On the right arm, a strut hangs from the swivel hub and carries the elbow hinge. Its outer face is the datum plane and the elbow axis the origin; x is forward, y up, angles anticlockwise seen from outside.

The hub's flat lies on the datum plane, 33 mm wide, with M5 threads at (−31.5, 68.8) and (−8.5, 68.8). At the elbow, a 10 mm axle enters 4 mm deep and must not turn or work loose; its end has an M5 thread. The forearm's link turns 1.15 mm outside the plane. Its 6 mm stop dowel, 17 mm from the axis, reaches 6.85 mm through the plane; it stands at 190° with the arm straight and must be stopped there and at 325°.

The sleeve begins 14 mm inside the plane. The stop takes 15 Nm, from 77 N at the wrist, 196 mm below the elbow. Five per year.

All of this fits in one flat plate, so I laser-cut it from 7.94 mm 7075-T6. That thickness lets the dowel reach in 6.85 mm without coming through, and leaves 6 mm to the sleeve.

The elbow end is a disc of 24 mm radius. A track 6.6 mm wide gives the dowel its 135°; the track's ends are the stops and take 15/0.017 = 882 N. A disc of 18.5 mm would end 1.8 mm short of the track's outer edge, and the open rim would be a finger trap: a fingertip could get between the dowel and the track's end, and be crushed with that force. At 24 mm the rim closes the track with a wall of 24 − 20.3 = 3.7 mm. The axle's seat is bored 4 mm deep on the mill, and a countersunk M5 screw from the inner side draws the axle onto its floor. Medium threadlocker keeps that screw from working loose as the elbow swings.

The strut narrows to 14 mm halfway up, with 20 mm flank radii. The moment there is 15 + 77 × 0.036 = 17.8 Nm, or 17,800/259 = 69 MPa. Two more countersunk M5 screws, 23 mm apart, hold it to the hub. All heads lie flush toward the sleeve. The plate is tumbled.

The part in FreeCAD (millimetres):

```python
"""Elbow strut right. About the elbow's axis; z = 0 is its outer face."""

import math
import FreeCAD as App
import Part
from FreeCAD import Vector

UPPER_ARM = 298
ELBOW = (20, 0, 135)
CLEAR = {2.5: 2.9, 3: 3.4, 4: 4.5, 5: 5.5}
SINK = {3: 6.72, 4: 8.96, 5: 11.2}  # ISO 10642 heads
LEAD_IN = 0.3
EAR, BIG_EAR = 7.94, 22  # this plate's thickness; the swivel hub's height
BUSH = (10, 12, 18, 4)  # bore, outside, flange, length
FLANGE = 1
END_PLAY = 0.3
THRUST = FLANGE + END_PLAY / 2
BIG_LAP = BIG_EAR / 2 + THRUST
AXLE_SEAT = 4
STOP_D = 6
STOP_R = 17
STOP_PLAY = 0.6
HEAD_R = 24  # closes the stop's track at the rim, out of the way of fingers
CRANK_Y = -197
SWIVEL_X = -20
HUB_SCREWS = (-11.5, 11.5)
STRUT_W = 14
ELBOW_STOP = 190
Z = Vector(0, 0, 1)
SWIVEL_Y = CRANK_Y - 2 * BIG_LAP - EAR


def travel(joint):
    return joint[2] - joint[1]


def drill(part, way, points, d, depth, sink=0):
    """Holes into the face that looks along way, with a 90 degree countersink of diameter sink."""
    for p in points:
        part = part.cut(Part.makeCylinder(d / 2, depth, p, -way))
        if sink:
            part = part.cut(Part.makeCone(sink / 2, d / 2, (sink - d) / 2, p, -way))
    return part


def ream(part, way, points, d, depth):
    """Reamed or bored holes with a lead-in at the mouth."""
    return drill(part, way, points, d, depth, d + 2 * LEAD_IN)


def at_z(points, z):
    return [Vector(x, y, z) for x, y in points]


def axle_seat(part):
    """The axle's blind seat in the strut's outer face, z = 0; its screw comes from behind, and draws it onto the seat's floor."""
    part = ream(part, Z, [Vector(0, 0, 0)], BUSH[0], AXLE_SEAT)
    return drill(part, -Z, [Vector(0, 0, -EAR)], CLEAR[5], EAR, SINK[5])


def polar(radius, angle):
    return Vector(radius * math.cos(angle), radius * math.sin(angle), 0)


def stop_arc(start, degrees, radius=STOP_R, d=STOP_D):
    """The face of the track of a stop dowel, whose ends are the joint's stops."""
    short = STOP_PLAY / 2 / radius
    first = math.radians(start) + short
    last = math.radians(start + degrees) - short
    middle = (first + last) / 2
    half = (d + STOP_PLAY) / 2
    inner, outer = radius - half, radius + half
    first_tip = polar(radius, first) - polar(half, first + math.pi / 2)
    last_tip = polar(radius, last) + polar(half, last + math.pi / 2)
    arcs = [
        Part.Arc(polar(outer, first), polar(outer, middle), polar(outer, last)),
        Part.Arc(polar(outer, last), last_tip, polar(inner, last)),
        Part.Arc(polar(inner, last), polar(inner, middle), polar(inner, first)),
        Part.Arc(polar(inner, first), first_tip, polar(outer, first)),
    ]
    return Part.Face(Part.Wire([arc.toShape() for arc in arcs]))


def around(*circles):
    """The face inside a band that runs anticlockwise round circles (x, y, radius). A negative radius is an inside corner."""
    runs = []
    for (x0, y0, r0), (x1, y1, r1) in zip(circles, circles[1:] + circles[:1]):
        heading = math.atan2(y1 - y0, x1 - x0) + math.asin((r0 - r1) / math.hypot(x1 - x0, y1 - y0))
        out = Vector(math.sin(heading), -math.cos(heading), 0)
        runs.append((Vector(x0, y0, 0) + out * r0, Vector(x1, y1, 0) + out * r1))
    edges = []
    for (start, end), (following, _), (x, y, r) in zip(runs, runs[1:] + runs[:1], circles[1:] + circles[:1]):
        edges.append(Part.LineSegment(start, end).toShape())
        middle = Vector(x, y, 0) + (following - end).normalize().cross(Z) * r
        edges.append(Part.Arc(end, middle, following).toShape())
    return Part.Face(Part.Wire(edges))


STRUT_SCREWS = [(SWIVEL_X + x, UPPER_ARM + SWIVEL_Y) for x in HUB_SCREWS]

waist, flank = Vector(SWIVEL_X / 2, STRUT_SCREWS[0][1] / 2, 0), 20
across = Vector(waist).normalize().cross(Z)
front, back = (waist + across * (s * (STRUT_W / 2 + flank)) for s in (1, -1))

strut = around(
    (0, 0, HEAD_R),
    (front.x, front.y, -flank),
    *[(x, y, 7) for x, y in reversed(STRUT_SCREWS)],
    (back.x, back.y, -flank),
).extrude(Vector(0, 0, -EAR))
strut = strut.cut(stop_arc(ELBOW_STOP, travel(ELBOW)).extrude(Vector(0, 0, -EAR)))
strut = axle_seat(strut)
strut = drill(strut, -Z, at_z(STRUT_SCREWS, -EAR), CLEAR[5], EAR, SINK[5])

result = strut
Part.show(result)
```
